- Interrupts the light of three fork sensors as a carriage passes.
- Mounts on a flat side face of the carriage with two M3 threads, 4.5 either side of the carriage's centre, 68.5 above the base's underside. The face lies in a recess 30 wide, 5 deep, open below and reaching up to height 76.5.
- Forks: gap 5 wide, its middle 0.6 out from the mounting face; gap floor at height 54.5, fork tops at 63.5.
- With the carriage at either end of its stroke, the overrun beam is 11.1 further out from its centre. The home beam is 11.1 inward at the near end.
- Overrun must trip after the stroke's end and before the buffers, 6 further on.
- Speeds to 4 m/s. 300 a year.

The width decides when the sensors switch. To trip between 0 and 6 mm past the stroke, the half width must lie between 5.1 and 11.1 mm. I take 7.5 mm: overrun trips at 3.6 mm, with 2.4 mm left to the buffers. Home switches 3.6 mm inside the stroke. Home and near-overrun beams are 22.2 mm apart, so a 15 mm flag never covers both.

It reaches down to height 56, which is 7.5 mm into the forks and 1.5 mm above their floor. At 1.2 mm thick its middle runs in the middle of the gap, with 1.9 mm on each side.

A flat laser-cut piece of DC01, zinc plated, needs no bending. Two 3.4 mm holes take the screws; flag and heads together stand 2.9 mm high, inside the 5 mm recess.

The model, in CadQuery:

```python
"""Flag, drawn lying flat: x = 0 is the carriage's centre, y is the height above the base's underside, and z = 0 lies against the carriage."""

import cadquery as cq

CLEAR = {3: 3.4, 4: 4.5, 5: 5.5, 6: 6.6, 8: 9}
SIDE_Z = 68.5
FLAG_W, FLAG_Z, FLAG_T, FLAG_R = 15, (56, 73), 1.2, 3
FLAG_SCREWS = [(4.5, SIDE_Z), (-4.5, SIDE_Z)]

holes = FLAG_SCREWS
size = 3
thickness = FLAG_T

result = (
    cq.Workplane("XY", origin=(0, FLAG_Z[0], 0))
    .box(FLAG_W, FLAG_Z[1] - FLAG_Z[0], thickness, centered=(True, False, False))
    .edges("|Z and >Y")
    .fillet(FLAG_R)
    .edges("|Z and <Y")
    .fillet(0.5)
    .cut(cq.Workplane("XY").pushPoints(holes).circle(CLEAR[size] / 2).extrude(thickness))
)
```
